This part closes the front of a small stepper actuator, carries its front bearing and bolts it to the customer's bracket; 20,000 are needed a year. Measured inward from the mounting face, the bearing (21 mm outside) lies from 2.5 to 7.5 mm, and the stator, 42 mm square with round corners on a 50.49 mm circle, starts at 9 mm and must be centred to about 0.01 mm. An M20 x 0.5 ring enters from the front, presses on the bearing through a washer and needs at least 3 mm of thread. The bracket wants four M3 threads on a 31 mm square and a 22 mm pilot (+0/-0.05), 2 mm high; M3 screws from the rear use the same four threads, and their tips reach to 5.2 mm from the face, give or take 0.5 mm. The winding fills an eight-sided ring, 28.7 to 38.4 mm across flats, back to 4.4 mm from the face. Thrust is 250 N either way, and motor heat leaves through the bracket.

The part must centre a bearing on a stator and pass heat to a bracket, in a shape full of steps. Die-cast A380 gives the shape and conducts well, and only the fits, the M20 thread and the flat end faces are turned.

Four corner lips, 2 mm high and turned to 50.5 mm, fit over the stator's corners with 0.01 mm of play. The bearing seat is 21.01 mm, in a hub with a wall of about 2.1 mm that ends 1 mm short of the stator.

The M20 x 0.5 thread runs through the pilot for 3.4 mm and leaves 1 mm of wall under the 21.98 mm outside. A shallow relief round the pilot lets the bracket seat on the flat face beyond 28 mm.

The winding room is eight-sided, 39.2 mm across flats at its mouth, with 3° of draft and a 2 mm floor. It leaves about 0.8 mm of metal beside the M3 holes, which is acceptable because the lips take the side forces. The holes go right through, so both sets of screws can use them. The bracket's screws may enter by 4.5 mm at most; longer ones can meet the rear screws and leave the bracket loose.

CAD program (CadQuery, mm):

```python
"""Front cap."""

from math import cos, radians, tan
import cadquery as cq

front_l = 9
cap_w = 42.2
cap_corner_r = 2.5
hole_pitch = 31  # NEMA 17 flange: four M3
pilot_d = 21.98  # NEMA 17 pilot: 22 +0/-0.05
pilot_h = 2
face_relief_d, face_relief = 28, 0.15
register_d = 50.5
lip_h = 2
lip_relief, lip_relief_l = 0.15, 0.6
lead_in = 0.3
cap_floor = 2
room_a, room_corner_r = 19.6, 1.5  # apothem of the eight-sided room for the winding
hub_d, hub_gap = 25.2, 1  # the hub ends below the joint face
cast_r = 0.5
cap_draft = 1
core_draft = 3
stock = 0.4  # on the faces that are turned
seat_d = 21.01  # H7 for the bearing
tie_d = 3
poles = 8
bearing_w = 5
collar_l = 1.5
front_bearing_y = front_l - collar_l - bearing_w
shim_t = 0.3
wave_gap = 0.32
shim_y = front_bearing_y - wave_gap - shim_t
ring_out = 0.5
ring_thread_d = 20
front_seat_z = shim_y - ring_out
half_pole = 180 / poles
parting, hub_z = front_l + stock, front_l - hub_gap


def slope(angle):
    return tan(radians(angle))


def turned(points):
    """Revolves an outline of (diameter, z) about z."""
    return (
        cq.Workplane("XZ")
        .polyline([(d / 2, z) for d, z in points])
        .close()
        .revolve(360, (0, 0), (0, 1))
    )


def octagon(z):
    """The room's outline at height z, drafted from the parting down."""
    less = (parting - z) * slope(core_draft)
    return (
        cq.Sketch()
        .regularPolygon((room_a - less) / cos(radians(half_pole)), poles, half_pole)
        .vertices()
        .fillet(room_corner_r - less)
        .moved(cq.Location(cq.Vector(0, 0, z)))
    )


def cap_outline(z):
    """A cap's outside at height z: widest at the die's parting, drafted both ways."""
    less = abs(parting - z) * slope(cap_draft)
    return (
        cq.Sketch()
        .rect(cap_w - 2 * less, cap_w - 2 * less)
        .vertices()
        .fillet(cap_corner_r - less)
        .moved(cq.Location(cq.Vector(0, 0, z)))
    )


def register_cut(length):
    """Joint face, centring lips with their relief and lead-in, and the lips' ends."""
    top, relief_d = length + lip_h, register_d + 2 * lip_relief
    return [
        (0, length),
        (relief_d, length),
        (relief_d, length + lip_relief_l / 2),
        (register_d, length + lip_relief_l),
        (register_d, top - lead_in),
        (register_d + 2 * lead_in, top),
        (2 * cap_w, top),
        (2 * cap_w, top + 1),
        (0, top + 1),
    ]


# Room for the winding, round the bearing hub
hub_foot_d = hub_d + 2 * (hub_z - cap_floor) * slope(core_draft)
room = (
    cq.Workplane("XY")
    .placeSketch(octagon(cap_floor), octagon(parting))
    .loft(ruled=True)
    .cut(turned([(0, cap_floor), (hub_foot_d, cap_floor), (hub_d, hub_z), (0, hub_z)]))
    .faces("<Z")
    .edges()
    .fillet(cast_r)
)

# Drafted outside, with stock at both ends
body = (
    cq.Workplane("XY")
    .placeSketch(
        cap_outline(-pilot_h - stock),
        cap_outline(parting),
        cap_outline(parting + lip_h),
    )
    .loft(ruled=True)
)
body = body.cut(turned(register_cut(front_l))).cut(room)

# Bearing seat, and M20 x 0.5 for the preload ring
body = body.cut(
    turned(
        [
            (0, -pilot_h - stock),
            (ring_thread_d, -pilot_h - stock),
            (ring_thread_d, front_seat_z),
            (seat_d, front_seat_z),
            (seat_d, hub_z - lead_in),
            (seat_d + 2 * lead_in, hub_z),
            (0, hub_z),
        ]
    )
)

# NEMA 17 face and pilot
body = body.cut(
    turned(
        [
            (0, -pilot_h),
            (pilot_d - 2 * lead_in, -pilot_h),
            (pilot_d, lead_in - pilot_h),
            (pilot_d, face_relief),
            (face_relief_d, 0),
            (2 * cap_w, 0),
            (2 * cap_w, -pilot_h - 1),
            (0, -pilot_h - 1),
        ]
    )
)

# M3 through: mounting screws from the front, tie screws from the rear
result = (
    body.copyWorkplane(cq.Workplane("YX"))
    .rarray(hole_pitch, hole_pitch, 2, 2)
    .cskHole(tie_d, tie_d + 2 * lead_in, 90, front_l)
)
```
